- Upright front plate of a welded steel pedestal that anchors two actuator legs to a concrete floor. 36 a year.
- Datum: floor level and the pedestal's centre line.
- Below: a 25 mm floor plate, its front edge flush with this part's front face.
- Behind: three upright 12 mm plates, one central and two with outer faces at ±245 mm.
- Above: a sloping 12 mm plate, 490 mm wide, lands on the top edge at 122 mm.
- In front: a steel angle, 12 mm thick and 120 mm high, must lie flat against the face. Six M16 × 30 bolts hold it at x = 0 and ±218 mm, at heights of 56 and 97 mm.
- The pedestal is closed behind, so no tool reaches the bolt ends.
- Load: about 45 kN upward through the angle, when one leg strikes its end stop at full reach.
- Outdoors, painted after assembly.

The angle has to bolt on from outside, with nothing reachable behind, so the wall itself carries the threads. It is S355 plate, laser cut to 490 × 97 mm, tapped and welded in.

The thickness follows from the bolts. After the 12 mm angle, an M16 × 30 has 18 mm left. A 20 mm plate takes all of it, more than one bolt diameter, and the tip stays 2 mm inside. The 45 kN pull puts about 7.5 kN of shear on each of the six bolts, on average.

The two middle holes come out right behind, at the central plate, which covers 12 mm of their 16 and leaves 2 mm open on each side. A bead run straight along that plate would flow into the threads, so it is left out for 20 mm at each hole, centred on it. That leaves 57 mm of bead on each side of the plate.

The joint to the floor plate runs right behind the angle, where a proud weld bead would hold the angle off the face. An 8 mm chamfer along the lower front edge takes the bead, which is then dressed flush. The other edges stay square. A flat plate with six holes needs no tooling, which suits 36 a year.

The part in CadQuery (millimetres):

```python
"""Front wall, drawn lying down: x from the pedestal's centre line, y up from the floor, z forward to the front face at z = 20."""

import cadquery as cq


def both_sides(points):
    return [(side * x, y) for x, y in points for side in ((1, -1) if x else (1,))]


FLOOR_T = 25
PEDESTAL_HALF = 245
WALL_T = 20
WALL_TOP = 122
WELD_CHAMFER = 8  # its bead is dressed flush behind the angle foot
ANGLE_BOLTS = both_sides([(x, z) for x in (0, 218) for z in (56, 97)])  # the central plate's beads are left out for 20 at each hole at x = 0

wall = (
    cq.Workplane("XY", origin=(0, FLOOR_T, 0))
    .box(2 * PEDESTAL_HALF, WALL_TOP - FLOOR_T, WALL_T, centered=(True, False, False))
    .faces(">Z")
    .edges("<Y")
    .chamfer(WELD_CHAMFER)
    .faces(">Z")
    .workplane(origin=(0, 0, 0))
    .pushPoints(ANGLE_BOLTS)
    .hole(16)
)

result = wall
```
